Steel sheets close the sides of a machine cabinet, and this part holds their upper or lower edges to an aluminium side rail. The rail has M5 threads at −400, 0 and +400 mm from its middle, in a line 14.5 mm inside the sheets' back face. The sheets take M4 screws 14 mm from the rail's face, at −530, −294, −230, 150 and 530 mm from the middle; at two of the four places in a cabinet this row runs the other way. Corner posts leave 1,128 mm between them. The heaviest sheet weighs 6.6 kg and is taken off for service, indoors. We need 160 a year.

The rail's threads and the sheets' screws lie at right angles, so an angle section joins them without a bend or weld. I saw it from 25 x 25 x 4 mm steel angle to 1,124 mm, which leaves 2 mm at each post.

One leg has three 5.5 mm holes for the M5 screws. The other is tapped M4, and 4 mm of steel gives 4 / 0.7 = 5.7 turns. That suits screws that are undone for service, and no loose nuts are needed behind the sheet.

The sheet screws are not symmetrical about the middle. I drill each position on both sides of it, which makes eight threads: ±150, ±230, ±294 and ±530 mm. One part then fits all four places, and one jig drills it. Zinc plating protects the cut ends and holes.

CAD program (FreeCAD, mm):

```python
"""Batten."""

import FreeCAD as App
import Part
from FreeCAD import Vector

CLEAR = {3: 3.4, 4: 4.5, 5: 5.5, 6: 6.6, 8: 9, 10: 11}
WIDTH = 1210
PROFILE_W = 105
LAND = 31
RAIL_X = (WIDTH - PROFILE_W) / 2
FIXINGS = (-400, 0, 400)  # screws along a rail
BATTEN, BATTEN_T, BATTEN_X, BATTEN_L = 25, 4, 598, 1124
FIXED_SCREWS, SIDE_SCREWS = (-530, -294), (-230, 150, 530)
X, Y = Vector(1, 0, 0), Vector(0, 1, 0)

BATTEN_HOLES = [(BATTEN_X - RAIL_X - LAND, z) for z in FIXINGS]

corner = Vector(0, 0, -BATTEN_L / 2)
batten = Part.makeBox(BATTEN, BATTEN_T, BATTEN_L, corner)
batten = batten.fuse(Part.makeBox(BATTEN_T, BATTEN, BATTEN_L, corner)).removeSplitter()

holes = [Part.makeCylinder(CLEAR[5] / 2, BATTEN_T, Vector(x, 0, z), Y) for x, z in BATTEN_HOLES]
holes += [Part.makeCylinder(4 / 2, BATTEN_T, Vector(0, 14, z), X)
          for z in sorted({s * y for y in FIXED_SCREWS + SIDE_SCREWS for s in (-1, 1)})]

result = batten.cut(holes)
Part.show(result)
```
